This is the plate between a fan's motor pedestal and its base frame. The pedestal is welded to it, and the plate is then bolted down.

Take x along the shaft from the scroll's motor-side face, positive towards the motor, and y from the shaft. The frame runs from x = −460 to 430 and is 486 mm wide, with the webs of its side rails at y = ±203. The pedestal is a box of 5 mm walls, with outer faces at x = 7.6 and 388 and y = ±200. M10 bolts go to the rails at x = 46, 200 and 354, y = ±225. Others go to the cross members at x = 404 and −446, y = −160, 0 and 160. The front three also hold a stand that must shift 4 mm either way along x, and the member under them has slots for this, 11 mm wide and 19 mm long.

The rear member's nuts are fitted by hand from inside the pedestal. The fan weighs up to 300 kg.

The pedestal's side walls stand almost over the rails' webs, 3 mm inboard, so the plate has little bending to do. It mainly ties walls and bolts together. Flat 4 mm S235, laser cut, is enough.

A full sheet would bar the way to the rear nuts. I cut an opening of 803 × 390 mm, which also takes out 9.8 kg. Its edges line up with the inner faces of the side and rear walls, so these stand on metal over their full 5 mm. The front wall crosses the opening and rests only at its ends.

What remains is a frame 48 mm wide at the sides, 47 mm at the rear and 40 mm at the front. That leaves room for the washers beside the pedestal's welds.

Nine holes are round, 11 mm. The front three are slots, 11 mm wide and 19 mm long, which give the stand its movement along the shaft. The outer corners have a 15 mm radius.

The part in FreeCAD (millimetres):

```python
"""Sole."""

import FreeCAD as App
import Part
from FreeCAD import Vector

PLATE = 4
CLEAR = {4: 4.5, 6: 6.6, 8: 9, 10: 11, 12: 13.5}
BASE_X0, BASE_X1, BASE_HALF, BASE_CORNER = -460, 430, 243, 15
CHANNEL_W = 40
RAIL_BOLT_XS, RAIL_BOLT_Y = (46, 200, 354), 225
CROSS_XS, CROSS_BOLT, CROSS_BOLT_YS = (BASE_X0 + CHANNEL_W, BASE_X1), 26, (-160, 0, 160)
CROSS_SLOT = 8  # lets the stand find its place along the shaft
BASE_BOLTS = [(x, s * RAIL_BOLT_Y) for s in (-1, 1) for x in RAIL_BOLT_XS] + [(CROSS_XS[1] - CROSS_BOLT, y) for y in CROSS_BOLT_YS]
PED_X1 = 388
PED_HALF = 200
WALL_T = 5


def rounded_plate(x0, x1, half, radius):
    box = Part.makeBox(x1 - x0, 2 * half, PLATE, Vector(x0, -half, 0))
    uprights = [e for e in box.Edges if abs(e.Vertexes[0].Z - e.Vertexes[1].Z) > PLATE / 2]
    return box.makeFillet(radius, uprights)


def slot(x, y, travel, diameter):
    h, r = travel / 2, diameter / 2
    a, b = Vector(x - h, y - r, 0), Vector(x + h, y - r, 0)
    c, d = Vector(x + h, y + r, 0), Vector(x - h, y + r, 0)
    outline = [
        Part.LineSegment(a, b),
        Part.Arc(b, Vector(x + h + r, y, 0), c),
        Part.LineSegment(c, d),
        Part.Arc(d, Vector(x - h - r, y, 0), a),
    ]
    wire = Part.Wire([g.toShape() for g in outline])
    return Part.Face(wire).extrude(Vector(0, 0, PLATE))


window = rounded_plate(CROSS_XS[0], PED_X1 - WALL_T, PED_HALF - WALL_T, WALL_T)
bolts = [Part.makeCylinder(CLEAR[10] / 2, PLATE, Vector(x, y, 0)) for x, y in BASE_BOLTS]
slots = [slot(CROSS_XS[0] - CROSS_BOLT, y, CROSS_SLOT, CLEAR[10]) for y in CROSS_BOLT_YS]

sole = rounded_plate(BASE_X0, BASE_X1, BASE_HALF, BASE_CORNER)
for tool in [window] + bolts + slots:
    sole = sole.cut(tool)

result = sole
Part.show(result)
```
